Design the piece that keeps a sprocket's hub on the end of its drive shaft. A key carries the torque; this piece only has to stop the hub from walking off.

Measured from the hub's outer end face: the shaft ends 2 mm inside it and has an M12 thread in its centre. The end face is flat from the 35 mm bore out to 54 mm diameter, but for a keyway that reaches 20.8 mm from the axis. One M12 hexagon bolt clamps the stack, with a preload of about 35 kN.

The place is wet, muddy and hit by small stones. The part comes off whenever the hub is changed. 200 a year.

The bolt presses near the middle and the hub holds at the rim, so this is a thick washer in bending. As the shaft ends 2 mm short, the cap bears on the hub alone and really clamps it.

An outside diameter of 50 mm covers the bore by 7.5 mm, and the keyway by at least 3.6 mm, and stays on the flat. The hole is 13 mm, for the M12 bolt.

The thickness follows from the preload. From the bolt head at 7.7 mm radius to the edge of the bore at 17.5 mm, the moment across a diameter is 35 kN / π x 9.8 mm = 109 Nm. At 8 mm thickness that is 277 MPa, which S355 takes. At 6 mm it would be about 490 MPa, and the cap would dish.

It is laser-cut from plate, tumbled and zinc plated, as paint would creep under the bolt.

The model, in build123d:

```python
"""End cap."""

from build123d import *

CLEAR = {3: 3.4, 5: 5.5, 6: 6.6, 8: 9, 10: 11, 12: 13, 16: 16.5, 22: 22.5}  # clearance holes
END_CAP_T = 8


def outline(*points):
    """A polygon; a third number rounds that corner."""
    with BuildSketch() as sketch:
        Polygon(*(p[:2] for p in points), align=None)
        for p in points:
            if len(p) > 2:
                fillet(sketch.vertices().sort_by_distance((*p[:2], 0))[0], p[2])
    return sketch.sketch


def turned(*points):
    """A solid of revolution about z, from (radius, z) points."""
    with BuildPart() as part:
        revolve(Plane.XZ * outline(*points), Axis.Z)
    return part.part


outer = 50
bore = CLEAR[12]
length = END_CAP_T

result = turned((bore / 2, 0), (outer / 2, 0), (outer / 2, length), (bore / 2, length))
```
